The base carries the guides and screw supports of a linear axis on a flat bed indoors. Heights are from its underside, widths from its centreline. 500 a year.

- Two rails, 9 mm wide and 438 long, at ±32.5, seated 26.5 high. M3 screws every 20 mm, starting 10 from the base's end; lift 0.9 kN. One rail is the reference, the other is set parallel.
- A plate on each end, 440 apart: 4 mm pins at ±32.5, 14 high; M3 screws at ±39, 4.5 and 23.5 high, the upper ones pulled with 0.7 kN each.
- A carriage keel runs between the rails: 45 wide, down to 13.5 high, with 5 mm bevels. The ball nut's flange runs there too, 48 wide, with flats 19 high and a round middle, 28 across, down to 16.5 high. At one end a bearing retainer, 38 square with 6 mm corner radii, reaches 4 mm in from the plate, down to 11.5 high.
- M6 roll-in nuts, neck 5.9, body 10.6 wide and 5 deep, anywhere along two rows at ±25.
- M3 square sensor nuts anywhere along both sides, 14 high.
- At most 95 wide and 2 kg.

Nuts that can sit anywhere call for undercut slots over the full 440 mm. At 500 a year a die pays for them, so the base is an extrusion in 6063-T6. Its section of about 1,270 mm² weighs 1.5 kg; steel would weigh 4.4 kg.

An extruded bar is not straight enough for rails. The section therefore carries 0.8 mm of stock on the underside, rail seats and shoulders, which is milled off. The reference rail gets a shoulder at 37 mm; the other side is cut 0.2 mm wider, as room for setting.

The channel is 50 mm wide, which clears the nut's flange by at least 1 mm a side, with its floor at 10.5 mm, 3 mm below the keel and 1 mm below the retainer. Its lower corners slope at 45°, and the roofs of the bed slots are bevelled parallel to them, which keeps 4 mm of metal between. The bed slots are 16.3 mm wide inside, so that a nut can roll in from below.

Pin holes are reamed 6 mm deep. The end threads are 9.5 mm deep.

CAD program (build123d, mm):

```python
"""Base."""

from build123d import *

def both_sides(across, high):
    return [(-across / 2, high), (across / 2, high)]


def four_holes(first, second, centre=(0, 0)):
    return [(centre[0] + a * first / 2, centre[1] + b * second / 2) for a, b in ((-1, -1), (1, -1), (1, 1), (-1, 1))]


PITCH = {1.4: 0.3, 3: 0.5, 4: 0.7, 5: 0.8, 6: 1, 10: 1}
RUN_OUT = 3  # pitches drilled beyond a blind thread
DOWEL_D = 4
DOWEL_L = 10
DOWEL_OUT = 4
DOWEL_TIGHT_DEEP = DOWEL_L - DOWEL_OUT
DOWEL_DRILL, DOWEL_RUN_OUT = 3.8, 1
WIDTH = 85
MOTOR_FLANGE, MOTOR_GAP = 60, 0.5  # the servo clears a flat bed under the base
AXIS_Z = MOTOR_FLANGE / 2 + MOTOR_GAP
BASE_L, BASE_H = 440, AXIS_Z - 4
RAIL_SPAN, RAIL_PITCH = 65, 20
RAIL_W = 9
RAIL_THREAD = 6.5
RAIL_FLOAT = 0.2  # room to set the second rail and its blocks
RAIL_YS = (-RAIL_SPAN / 2, RAIL_SPAN / 2)
RAIL_XS = [RAIL_PITCH * (i + 0.5) for i in range(BASE_L // RAIL_PITCH)]
RAIL_HOLES = [(x, y) for y in RAIL_YS for x in RAIL_XS]
CHANNEL_W = 50
CHANNEL_FLOOR, CHANNEL_SLOPE = AXIS_Z - 20, 9
RIB_W, RIB_H = 1.5, 1  # shoulders for the rails
RIB_Y = (RAIL_SPAN + RAIL_W) / 2
PROFILE_R, SEAT_STOCK = 0.4, 0.8  # the stock outlasts the extrusion's bow and tolerance
SIDE_SLOT_Z, SIDE_SLOT_OPEN = 14, 3.4
SIDE_SLOT_LIP, SIDE_SLOT_W, SIDE_SLOT_T = 1.5, 6.4, 3  # for DIN 562 M3 square nuts
FOOT_SLOT_SPAN = 50
FOOT_SLOT_OPEN, FOOT_SLOT_LIP, FOOT_SLOT_W, FOOT_SLOT_DEEP, FOOT_SLOT_BEVEL = 6.4, 3, 16.3, 9.2, 3.5  # profile slot 6, with room for its nut to roll in
CORNER_HOLES = four_holes(78, 19, (0, SIDE_SLOT_Z))
CORNER_THREAD = 9.5
BASE_DOWELS = both_sides(RAIL_SPAN, SIDE_SLOT_Z)  # in both ends; they keep the bearings in line with the rails
UP = (Align.CENTER, Align.CENTER, Align.MIN)
DOWN = (Align.CENTER, Align.CENTER, Align.MAX)


def far_face(x):
    """The plane across the axis that looks away from the motor."""
    return Plane.YZ.offset(x)


def motor_face(x):
    """The plane across the axis that looks toward the motor."""
    return Plane((x, 0, 0), x_dir=(0, -1, 0), z_dir=(-1, 0, 0))


def drilled(d, deep):
    Cylinder(d / 2, deep, align=DOWN, mode=Mode.SUBTRACT)


def tapped(size, deep, run_out=RUN_OUT):
    drilled(size, deep)
    drilled(size - PITCH[size], deep + run_out * PITCH[size])


def reamed(d, deep):
    drilled(d, deep)
    drilled(DOWEL_DRILL, deep + DOWEL_RUN_OUT)


def base_section():
    """The extrusion, with stock on the underside, the rail seats and their shoulders."""
    side, channel = WIDTH / 2, CHANNEL_W / 2
    with BuildSketch() as section:
        with BuildLine():
            Polyline((0, -SEAT_STOCK), (side, -SEAT_STOCK), (side, BASE_H), (RIB_Y + RIB_W, BASE_H), (RIB_Y + RIB_W, BASE_H + RIB_H), (RIB_Y - SEAT_STOCK, BASE_H + RIB_H),
                     (RIB_Y - SEAT_STOCK - RIB_H, BASE_H + SEAT_STOCK), (channel, BASE_H + SEAT_STOCK), (channel, CHANNEL_FLOOR + CHANNEL_SLOPE),
                     (channel - CHANNEL_SLOPE, CHANNEL_FLOOR), (0, CHANNEL_FLOOR), close=True)
        make_face()
        with Locations((side, SIDE_SLOT_Z)):
            Rectangle(2 * SIDE_SLOT_LIP, SIDE_SLOT_OPEN, mode=Mode.SUBTRACT)
        with Locations((side - SIDE_SLOT_LIP - SIDE_SLOT_T / 2, SIDE_SLOT_Z)):
            Rectangle(SIDE_SLOT_T, SIDE_SLOT_W, mode=Mode.SUBTRACT)
        flank = [(FOOT_SLOT_OPEN / 2, -SEAT_STOCK), (FOOT_SLOT_OPEN / 2, FOOT_SLOT_LIP), (FOOT_SLOT_W / 2, FOOT_SLOT_LIP),
                 (FOOT_SLOT_W / 2, FOOT_SLOT_DEEP - FOOT_SLOT_BEVEL), (FOOT_SLOT_W / 2 - FOOT_SLOT_BEVEL, FOOT_SLOT_DEEP)]
        with Locations((FOOT_SLOT_SPAN / 2, 0)):
            Polygon(*flank, *[(-y, z) for y, z in reversed(flank)], align=None, mode=Mode.SUBTRACT)
        mirror(about=Plane.YZ)
        fillet([v for v in section.vertices() if abs(v.X) > 1], PROFILE_R)
    return section.sketch


with BuildPart() as base:
    extrude(Plane.YZ * base_section(), BASE_L, dir=(1, 0, 0))
    split(bisect_by=Plane.XY)  # mounting face
    with Locations((BASE_L / 2, RAIL_FLOAT / 2, BASE_H)):  # rail seats
        Box(BASE_L, 2 * RIB_Y + RAIL_FLOAT, RIB_H, align=UP, mode=Mode.SUBTRACT)
    with Locations(Plane.XY.offset(BASE_H)), Locations(*RAIL_HOLES):
        tapped(3, RAIL_THREAD)
    with Locations(motor_face(0), far_face(BASE_L)):
        with Locations(*CORNER_HOLES):
            tapped(3, CORNER_THREAD)
        with Locations(*BASE_DOWELS):
            reamed(DOWEL_D, DOWEL_TIGHT_DEEP)  # H7

result = base.part
```
